At the foot of a switchgear door, one bracket on the inner face must guide the lower latch rod and carry a pawl that props this rod up while the door is open, so that the handle can't be turned home. The rod, 16 × 9.53 mm, slides 31 mm upright with its near face 50.3 mm from the door, and is guided 30 mm above the opening's lower edge; the pawl swings 10° on an 8 mm shoulder screw with an M6 thread, whose seat faces away from the rod, 30 mm left of its axis as seen from outside, 61 mm from the door and 14 mm above that edge. With 5 N m on the handle the rod presses 230 N down on the pawl, a lug on the rod comes down to 45 mm above the edge, and we build 200 of these outdoor doors a year.

Rod and pawl must keep their places to each other, so one piece holds both. It is laser cut from 4.76 mm S235, bent once, then welded to the door and painted.

The rod runs through a window of 17 × 10.3 mm, with 0.5 mm at each edge of the rod and toward the door, and 0.25 mm behind it. Beside it the plate reaches out and turns down into a cheek 20 mm wide, whose outer face is the pawl's seat. The cheek is tapped M6, so no nut is needed on the rod's side. It ends 10 mm below the screw, which leaves 4 mm over the opening's edge when the door swings.

The pawl's load bends the plate at its welded foot, where it is 27 mm wide: 230 N × 61 mm / 102 mm³ = 138 MPa. The load acts 33 mm beside the plate's middle, so it also twists the foot: 230 N × 33 mm / 182 mm³ = 42 MPa of shear, and √(138² + 3 × 42²) = 156 MPa in all. The window leaves two strips 5 mm wide, 22 mm apart. The one by the pawl is only 1.2 mm long before the plate widens toward the cheek, so it is much the stiffer and is taken to bear all the bending. The load hangs 22 mm outside it, so the other strip, 10.3 mm long, must hold down with 230 N × 22 mm / 22 mm = 230 N; it bends in an S, and so adds this force times half its length. The strip by the pawl then sees 230 N × (11.2 mm + 5.1 mm) / 18.9 mm³ = 198 MPa. Both are below the yield of 235 MPa. A handle forced with 10 N m would bend the guide.

CAD program (build123d, mm):

```python
"""Pawl guide, upright as on the door.

x = 0 is the rod's axis, y = -46.96 the door's inner face; z = 0 is the plate's underside, 27.6 above the opening's lower edge.
"""

import math
from build123d import *

T = 3.04  # the door's sheet, 11 gauge
STRIP = 4.76
HEAVY = 9.53
PLAY = 0.5  # of the rod in its window; half as much behind it
DOOR_FOOT = 190
DOOR_FACE = -50
DOOR_LAP = 13
DOOR_BACK = DOOR_FACE + T
SILL_Z = DOOR_FOOT + DOOR_LAP
ROD_Y = 3.3
ROD_W = 16
ROD_BITE = 22
ROD_GUIDE = 52
GUIDE_W = 27
PAWL_X = 30
PAWL_Y = 14
PAWL_Z = 217
X, Y, Z = Vector(1, 0, 0), Vector(0, 1, 0), Vector(0, 0, 1)
UP = (Align.CENTER, Align.CENTER, Align.MIN)


def plan(z=0):
    """Sketch plane in x and y."""
    return Plane.XY.offset(z)


def front(y=0):
    """Sketch plane in x and z; it extrudes toward the front."""
    return Plane.XZ.offset(-y)


def at(point, axis=Z, x_dir=None):
    """A place whose z points along axis."""
    return Location(Plane(point, x_dir or (Y if abs(axis.X) > 0.5 else X), axis))


def block(xs, ys, zs, mode=Mode.ADD):
    with Locations((min(xs), min(ys), min(zs))):
        Box(*(abs(b - a) for a, b in (xs, ys, zs)), align=Align.MIN, mode=mode)


def boss(d, points, way, length, mode=Mode.ADD):
    with Locations(*(at(p, way) for p in points)):
        Cylinder(d / 2, length, align=UP, mode=mode)


def holes(d, points, way, depth):
    boss(d, points, way, depth, Mode.SUBTRACT)


def rounded_edges(points):
    """Lines and arcs round a closed outline of (u, v) or (u, v, radius)."""
    turns = []
    for before, here, after in zip(points[-1:] + points[:-1], points, points[1:] + points[:1]):
        p = Vector(*here[:2])
        if len(here) < 3:
            turns.append((p, None, p))
            continue
        a, b = ((Vector(*q[:2]) - p).normalized() for q in (before, after))
        half = math.acos(a.dot(b)) / 2
        leg = here[2] / math.tan(half)
        turns.append((p + a * leg, p + (a + b).normalized() * (here[2] / math.sin(half) - here[2]), p + b * leg))
    for (start, middle, end), following in zip(turns, turns[1:] + turns[:1]):
        if middle is not None:
            yield Edge.make_three_point_arc(start, middle, end)
        if (following[0] - end).length > 1e-6:
            yield Edge.make_line(end, following[0])


def prism(plane, points, length, mode=Mode.ADD):
    """Extrudes an outline with rounded corners."""
    extrude(plane * Face(Wire(list(rounded_edges(points)))), length, dir=plane.z_dir, mode=mode)


def fold(plane, points, length, t=T):
    """Bent sheet: the points run along one skin with the metal on their left; a third number is an inside radius other than t."""
    spots = [Vector(*p[:2]) for p in points]
    ways = [(b - a).normalized() for a, b in zip(spots, spots[1:])]
    near, far = [], []
    for given, p, a, b in zip(points, spots, ways[:1] + ways, ways + ways[-1:]):
        q = p + Z.cross(a + b) * (t / (1 + a.dot(b)))
        r, turn = given[2] if len(given) > 2 else t, a.cross(b).Z
        near.append((p.X, p.Y, r + t * (turn > 0)) if abs(turn) > 1e-9 else (p.X, p.Y))
        far.append((q.X, q.Y, r + t * (turn < 0)) if abs(turn) > 1e-9 else (q.X, q.Y))
    prism(plane, near + far[::-1], length)


pawl = True

r, top, cheek = GUIDE_W / 2, ROD_Y + HEAVY + 7, 10
pivot = PAWL_Z - (SILL_Z - ROD_BITE + ROD_GUIDE - STRIP / 2)
with BuildPart() as guide:
    prism(plan(), [(-r, DOOR_BACK), (r, DOOR_BACK), (r, top, 5), (-r, top, 5)], STRIP)
    if pawl:
        fold(front(PAWL_Y + cheek), [(r, STRIP), (-PAWL_X, STRIP), (-PAWL_X, pivot - cheek)], 2 * cheek, STRIP)
        holes(6, [(-PAWL_X, PAWL_Y, pivot)], X, STRIP)
    block((-ROD_W / 2 - PLAY, ROD_W / 2 + PLAY), (ROD_Y - PLAY, ROD_Y + HEAVY + PLAY / 2), (0, STRIP), Mode.SUBTRACT)

result = guide.part
```
